Please design the hollow pivot that carries the free side of a robot's shoulder and elbow joints. A reducer on the far side already fixes each joint's axis, and the pivot must not force it.

The datum is the outer seat on the fixed link, z inward. The link has a 28 mm bore, 6 to 6.5 deep, four M3 threads on a 37 mm circle, and a 47 mm recess round them. The moving link holds a ball bearing, 25 mm bore and 7 wide, from z = 9 to 16.

A cable bundle 16 mm thick passes through and twists as the joint swings. It is guarded by a snap-in bush made for a 20 mm hole, 19 long. The radial load is at most 300 N, in a slow swing through up to 176°. Two go into each arm, 600 a year.

The bush sets the bore at 20 mm and the bearing sets the journal at 25, so 2.5 mm of wall is left. Strength is no issue: 300 N at 12.5 mm from the seat is 3,750 N mm, and on the 27.6/20 mm section at the flange that gives 2.5 MPa. I choose C45 because the journal is a sliding fit under a swinging load, where aluminium would wear sooner.

Not forcing the axis decides the rest. The journal is 0.012 mm under size and slides in the bearing. Its shoulder stops 1 mm short of the inner ring, so it can't push sideways. The neck is 0.4 mm smaller than the link's bore, which lets the stub find its centre before the four screws through its 45 mm flange are tightened.

It is turned from bar, drilled and blackened.

The part in OpenSCAD (millimetres):

```openscad
// Stub.

$fn = 96;

LEAD_IN = 0.5;
EDGE = 0.3;
CLEAR_M3 = 3.4;
SUPPORT_BORE = 25;  // 6805 bearing

STUB_FLANGE = 45;
STUB_THICK = 3;
STUB_PILOT = 28;
STUB_STEP = 9;
STUB_LONG = 16;
STUB_BORE = 20;
STUB_PCD = 37;
STUB_SLIDE = 0.012;
STUB_FLOAT = 1;
STUB_PLAY = 0.4;

STUB_NECK = (STUB_PILOT - STUB_PLAY) / 2;
STUB_JOURNAL = (SUPPORT_BORE - STUB_SLIDE) / 2;

eps = 0.01;

// A bolt circle; it starts half a step from the x axis.
module ring(pcd, count)
    for (k = [0 : count - 1])
        rotate([0, 0, 180 / count + 360 * k / count])
            translate([pcd / 2, 0, 0])
                children();

// A profile of (radius, z) revolved about z.
module turned_stub() {
    bore = STUB_BORE / 2;
    flange = STUB_FLANGE / 2;
    shoulder = STUB_STEP - STUB_FLOAT;

    rotate_extrude()
        polygon([
            [bore, -STUB_THICK + LEAD_IN],
            [bore + LEAD_IN, -STUB_THICK],
            [flange - EDGE, -STUB_THICK],
            [flange, -STUB_THICK + EDGE],
            [flange, 0],
            [STUB_NECK, 0],
            [STUB_NECK, shoulder - EDGE],
            [STUB_NECK - EDGE, shoulder],
            [STUB_JOURNAL, shoulder],
            [STUB_JOURNAL, STUB_LONG - LEAD_IN],
            [STUB_JOURNAL - LEAD_IN, STUB_LONG],
            [bore + LEAD_IN, STUB_LONG],
            [bore, STUB_LONG - LEAD_IN]
        ]);
}

module stub() {
    difference() {
        turned_stub();
        ring(STUB_PCD, 4)
            translate([0, 0, -STUB_THICK - eps])
                cylinder(d = CLEAR_M3, h = STUB_THICK + 2 * eps);
    }
}

stub();
```
